Design the crank that makes two reducer discs orbit. Stations start at the front of the 18 mm space that the discs share.

Each disc runs on needles with a 25 mm inside diameter, rollers 7.5 mm long, centred at 4.5 and 13.5 mm. The needles roll directly on your part. The disc centres lie 0.9 mm off the axis, on opposite sides. Tapered bearing cones, bore 15, press on from -9.5 to -0.5 and from 18.5 to 27.5 mm; 0.5 mm washers separate them from the needles.

A gear sits from 32 to 37 mm, with a straight-splined hub, 6 × 11 × 14, slots 3.00 mm wide. A 14 × 1 circlip holds it. Two cranks must run in phase, so spline and throw must be aligned. Spline play should be 0.02 mm.

At worst each needle set pushes with 14 kN and the gear gives 10.3 N m. The front end has 0.5 mm of free room. 6,000 a year; we have no gear shaper.

Needles rolling straight on the eccentrics call for a hard skin over a tough core: 16MnCr5, turned from bar and case-hardened up to the shank. The spline stays unhardened.

Both eccentrics and the spline are milled in one set-up, with one spline in line with the throw. Grinding after hardening sets the final throw, so the grinder must take its angle from that spline on every shaft. The eccentrics are 25 mm across and 8.5 mm wide. A 22.5 mm neck between them lies within both, even on their low sides at 11.6 mm radius, and gives the wheel 1 mm to run out.

The journals are 15.01 mm for a press fit, with reliefs at the shoulders. Centre holes at both ends serve the grinding.

The splines are 2.98 mm wide, for 0.02 mm of play. Their gaps start at 32 mm, and the end of each gap is the gear's stop. The rounded gaps leave a core of 9 mm, where 10.3 N m gives 16 × 10,300 / (π × 9³), about 72 MPa.

The model, in CadQuery:

```python
"""Crankshaft. The brief's stations start at z = 28, the front of the space that the discs share."""

import cadquery as cq
from math import hypot

LENGTH = 67  # z of the shaft's rear end
EDGE, LEAD = 0.3, 0.5  # broken edge, lead-in
RELIEF_DEPTH = 0.3
STRIP_T = 0.5  # washers
THROW = 0.9
BAND_Z, BAND_W = 28, 18  # the space that the discs share
BAND_BACK_Z = BAND_Z + BAND_W
ECCENTRIC_D, ECCENTRIC_NECK_D, ECCENTRIC_NECK_W = 25, 22.5, 1
CENTRE_HOLE_D, CENTRE_HOLE_DEPTH = 3, 2.6  # 60 degrees, for grinding between centres
TAPER_BORE = 15
TAPER_W = 9.5
CONE_W = 9
CONE_GRIP = 0.01
FRONT_CUP_Z, REAR_CUP_Z = BAND_Z - STRIP_T - TAPER_W, BAND_BACK_Z + STRIP_T + TAPER_W
CRANK_Z, JOURNAL_END_Z = FRONT_CUP_Z + TAPER_W - CONE_W, REAR_CUP_Z - TAPER_W + CONE_W
GEAR_GROOVE_D = 13.4
GEAR_GROOVE_W = 1.1
GEAR_Z, PLANET_W = 60, 5
SPLINES, SPLINE_BORE, SPLINE_D, SPLINE_W = 6, 11, 14, 3
SPLINE_PLAY = 0.02
SPLINE_ROOT_R = 1.5


def chamfered(corners):
    """The (diameter, z) points of a section, with each chamfer cut."""
    points = []
    for k, (d, z, *size) in enumerate(corners):
        if not size:
            points.append((d, z))
            continue
        for other_d, other_z, *_ in (corners[k - 1], corners[(k + 1) % len(corners)]):
            share = size[0] / hypot((other_d - d) / 2, other_z - z)
            points.append((d + (other_d - d) * share, z + (other_z - z) * share))
    return points


def half_section(corners):
    """The sketch that a turned piece is revolved from."""
    return cq.Workplane("XZ").polyline([(d / 2, z) for d, z in chamfered(corners)]).close()


def shaft_spline():
    """Straight splines with round roots, one of them on +x; they stand a little over their shank."""
    bar = (
        cq.Workplane("XY", origin=(0, 0, GEAR_Z))
        .rect(TAPER_BORE, SPLINE_W - SPLINE_PLAY)
        .extrude(LENGTH - GEAR_Z)
    )
    splines = bar
    for k in range(1, SPLINES // 2):
        splines = splines.union(bar.rotate((0, 0, 0), (0, 0, 1), 360 * k / SPLINES))
    return (
        splines.edges("|Z")
        .filter(lambda e: hypot(e.Center().x, e.Center().y) < SPLINE_BORE / 2)
        .fillet(SPLINE_ROOT_R)
    )


JOURNAL_D, JOURNAL_RELIEF_D, JOURNAL_RELIEF_W = TAPER_BORE + CONE_GRIP, TAPER_BORE - 2 * RELIEF_DEPTH, 1
ECCENTRIC_W = (BAND_W - ECCENTRIC_NECK_W) / 2
ECCENTRICS = ((THROW, BAND_Z, "<Z"), (-THROW, BAND_BACK_Z - ECCENTRIC_W, ">Z"))  # throw along x, station, outer face
SHANK_Z, GEAR_RING_Z = JOURNAL_END_Z + 1, GEAR_Z + PLANET_W
CRANK_SECTION = [
    # front journal
    (0, CRANK_Z + CENTRE_HOLE_DEPTH), (CENTRE_HOLE_D, CRANK_Z), (JOURNAL_D, CRANK_Z, LEAD), (JOURNAL_D, BAND_Z - JOURNAL_RELIEF_W),
    (JOURNAL_RELIEF_D, BAND_Z - JOURNAL_RELIEF_W), (JOURNAL_RELIEF_D, BAND_Z),
    # core of the eccentrics, rear journal
    (ECCENTRIC_NECK_D, BAND_Z), (ECCENTRIC_NECK_D, BAND_BACK_Z), (JOURNAL_RELIEF_D, BAND_BACK_Z),
    (JOURNAL_RELIEF_D, BAND_BACK_Z + JOURNAL_RELIEF_W), (JOURNAL_D, BAND_BACK_Z + JOURNAL_RELIEF_W), (JOURNAL_D, JOURNAL_END_Z),
    # the cone's lead-in, and the spline's shank with its ring groove
    (SPLINE_D, SHANK_Z), (SPLINE_D, GEAR_RING_Z), (GEAR_GROOVE_D, GEAR_RING_Z), (GEAR_GROOVE_D, GEAR_RING_Z + GEAR_GROOVE_W),
    (SPLINE_D, GEAR_RING_Z + GEAR_GROOVE_W), (SPLINE_D, LENGTH, EDGE), (CENTRE_HOLE_D, LENGTH), (0, LENGTH - CENTRE_HOLE_DEPTH)]

crank = half_section(CRANK_SECTION).revolve(360, (0, 0, 0), (0, 1, 0))
for throw, z, outer_face in ECCENTRICS:
    eccentric = (
        cq.Workplane("XY", origin=(throw, 0, z))
        .circle(ECCENTRIC_D / 2)
        .extrude(ECCENTRIC_W)
        .faces(outer_face)
        .edges()
        .chamfer(EDGE)
    )
    crank = crank.union(eccentric)

# a spline is in line with each throw; the gear stops on the floors of the gaps
gaps = (
    cq.Workplane("XY", origin=(0, 0, GEAR_Z))
    .circle(TAPER_BORE / 2 - EDGE)
    .extrude(LENGTH - GEAR_Z)
    .cut(shaft_spline())
)

result = crank.cut(gaps)
```
